- Shows a fitter when a robot's waist stands at zero, and roughly how many degrees it is off.
- Sits on a fixed, level pad, 26 mm radially by 94 mm along the turn, centred 250 mm from the waist axis.
- Pad threads: two M3, 37 mm either side of centre along the turn.
- The turning housing passes 12 mm above the pad, and screw heads beneath it pass at 5.8 mm. Its index groove, 1.6 mm wide, runs from radius 248 to 263 mm.
- Must stay legible under oil mist and wiping for the robot's life.
- No load. One per robot, 400 a year.

The marks have to survive oil and rags, so they are engraved 0.3 mm deep in stainless 304 and not printed. The laser engraves and cuts the plate in one clamping, which keeps the zero line true to the screw holes.

The plate is 22 x 88 mm and leaves a rim of the pad free all round. Eleven lines stand 5 mm apart. At a radius of 250 mm each step is about 1.1° of waist turn, fine enough to see which way and how far to move. The zero line is 16 mm long and the others 9 mm, so it is found at a glance, and it runs outward to where the index groove can be seen.

The plate is 1.5 mm thick. With low button heads on top it stands 3.2 mm high, which leaves 2.6 mm under the passing screw heads.

The model, in CadQuery:

```python
"""Waist scale. The origin is the centre of the pad's top, 250 mm from the waist axis; x points outward, y along the turn and z up."""

import cadquery as cq

CLEAR = {3: 3.4, 4: 4.5, 5: 5.5, 6: 6.6, 8: 9, 10: 11, 12: 13.5, 16: 18}
THIN_SHEET = 1.52
SCALE_SIZE, SCALE_SCREWS, TICK = (22, 88), [(0, 37), (0, -37)], 0.3

ticks = [((-9, y), (0 if y else 7, y)) for y in range(-25, 26, 5)]

piece = (
    cq.Workplane("XY")
    .box(*SCALE_SIZE, THIN_SHEET, centered=(True, True, False))
    .edges("|Z")
    .fillet(2)
    .faces(">Z")
    .workplane(origin=(0, 0, 0))
    .pushPoints(SCALE_SCREWS)
    .hole(CLEAR[3])
)

for (start, y), (end, _) in ticks:
    piece = piece.cut(
        cq.Workplane("XY", origin=(0, 0, THIN_SHEET - TICK))
        .center((start + end) / 2, y)
        .slot2D(end - start + TICK, TICK)
        .extrude(TICK)
    )

result = piece
```
